- This shaft carries a slipping clutch and turns the two cranks that swing a toy robot's legs.
- Datum: the shaft's middle; cranks, walls and the clutch's ends lie equally far out on both sides.
- Cranks: acetal, with blind hexagon holes 2.92 mm across flats, from 17.4 to 23.5 mm out. They must stand half a turn apart and stay on.
- Crank pins: 3.3 mm off the axis, loaded 26.5 mm out. The cranks' hubs run in the gearbox walls, 18.5 mm out.
- Clutch: a hub with a hexagon bore of 3.05 mm and a gear with a round bore of 3.52 mm. The stack fills the shaft to 16.5 mm each side and pushes outward with up to 16 N, which the gearbox must not feel.
- Torque: up to 88 N mm, at worst all through one crank.
- Greased, indoors, 36 rpm. 60,000 a year.

Drawn hexagon bar, 3 mm across flats, drives hub and cranks without keys and lets the cranks stand half a turn apart. Its corners also carry the loose gear. So the shaft is sawn from bar to 46.7 mm, and the lathe only faces, chamfers and grooves the ends.

The clutch's thrust must stay within the shaft. A groove near each end takes a 0.6 mm clip in the 0.9 mm between clutch and crank.

That groove, 2.3 mm across, is the weakest section. At mid-stroke one crank pin gives 88/3.3 = 27 N, which bends the shaft there by about 206 N mm, or 172 MPa. With the torsion that is about 184 MPa, under half the steel's yield. A leg held near the stroke's end loads it more: to be tested.

Two shallower grooves, 2.6 mm across, lie under each crank's hub. The pressed plastic creeps into them and keeps the crank from walking off. A chamfer, 0.43 mm at the corners, starts the press fit.

CAD program (FreeCAD, mm):

```python
"""Crank shaft, along Z. Its middle lies at Z = -4.6, not at the origin."""

import math

import FreeCAD as App
import Part
from FreeCAD import Vector

CASE_DEPTH, LID_DEPTH, BOX_WALL = 23.9, 14.7, 1.6
HEX = 3
CLIP, GROOVE_W = (2.3, 6, 0.6), 0.7  # DIN 6799 2.3: bore, outside, thickness
CLIP_Z = (BOX_WALL - CASE_DEPTH + 0.6, LID_DEPTH - BOX_WALL - 0.6)
SHAFT_ENDS = (-27.95, 18.75)
GRIP_RINGS, GRIP_RING_D, SHAFT_CHAMFER = (1.6, 3.6), 2.6, 0.5  # grooves in a shaft's end, into which the hub creeps


def shaft_grooves(rear):
    """(distance from that end to the groove's near wall, diameter)."""
    clip = abs(SHAFT_ENDS[rear] - CLIP_Z[rear])
    return [(at, GRIP_RING_D) for at in GRIP_RINGS] + [(clip, CLIP[0])]


low, high = SHAFT_ENDS
corner = HEX / 2 / math.cos(math.radians(30))
points = [
    Vector(corner * math.cos(math.radians(60 * i)), corner * math.sin(math.radians(60 * i)), low)
    for i in range(6)
]
hexagon = Part.Face(Part.makePolygon(points + points[:1]))
shaft = hexagon.extrude(Vector(0, 0, high - low))

for rear, (end, inward) in enumerate(((Vector(0, 0, low), Vector(0, 0, 1)), (Vector(0, 0, high), Vector(0, 0, -1)))):
    for at, d in shaft_grooves(rear):
        base = end + inward * at
        ring = Part.makeCylinder(HEX, GROOVE_W, base, inward)
        ring = ring.cut(Part.makeCylinder(d / 2, GROOVE_W, base, inward))
        shaft = shaft.cut(ring)
    r = HEX / 2 + 0.3
    chamfer = Part.makeCylinder(HEX, SHAFT_CHAMFER, end, inward)
    chamfer = chamfer.cut(Part.makeCone(r - SHAFT_CHAMFER, r, SHAFT_CHAMFER, end, inward))
    shaft = shaft.cut(chamfer)

result = shaft
Part.show(result)
```
